Each switchboard section must show its ratings on the front: voltage, frequency, current, fault current and serial number. That makes five lines of letters 5 mm high, the longest 95 mm, to be read at arm's length for as long as the building stands.

The plate goes on the painted steel cover over the incoming lugs. Its centre lies on the cabinet's centre line, 1857 mm above the floor. The cover is flat there, but another nameplate below ends at 1817 mm. The cover is taken off for work on the lugs and must stay finger-safe, so please make no holes in it.

The plate carries no load. It sits indoors in air of up to 40 °C, on a cover that warms a little, and gets wiped clean. We need 1,000 a year, each with its own number.

Every plate has its own serial number, so it is made blank, to be engraved one by one. I take a phenolic engraving laminate, 1.5 mm thick: letters cut into it don't wipe off, and it stands the cover's warmth. The outline is laser-cut, which needs no die.

Five lines of 5 mm with gaps of 2 mm take 33 mm, so a height of 38 mm leaves 2.5 mm above and below. The width is 124 mm, for a longest line of 95 mm. Centred at 1857 mm, the plate's lower edge is 21 mm above the other nameplate.

It is glued on, because the cover may not be drilled. The back is flat all over for that, and the corners are rounded by 1 mm. There is one 5 mm hole, 6 mm from the left end.

The model, in FreeCAD:

```python
"""Rating plate."""

import FreeCAD as App
import Part
from FreeCAD import Vector

TAG_T = 1.5
RATING_PLATE = (124, 38)


def nameplate(size):
    w, h = size
    plate = Part.makeBox(w, TAG_T, h, Vector(-w / 2, -TAG_T, -h / 2))
    corners = [e for e in plate.Edges if abs(e.Length - TAG_T) < 1e-6]
    return plate.makeFillet(1, corners)


plate = nameplate(RATING_PLATE)
hole = Part.makeCylinder(
    5 / 2, TAG_T + 2, Vector(6 - RATING_PLATE[0] / 2, 1, 0), Vector(0, -1, 0)
)
plate = plate.cut(hole)

result = plate
Part.show(result)
```
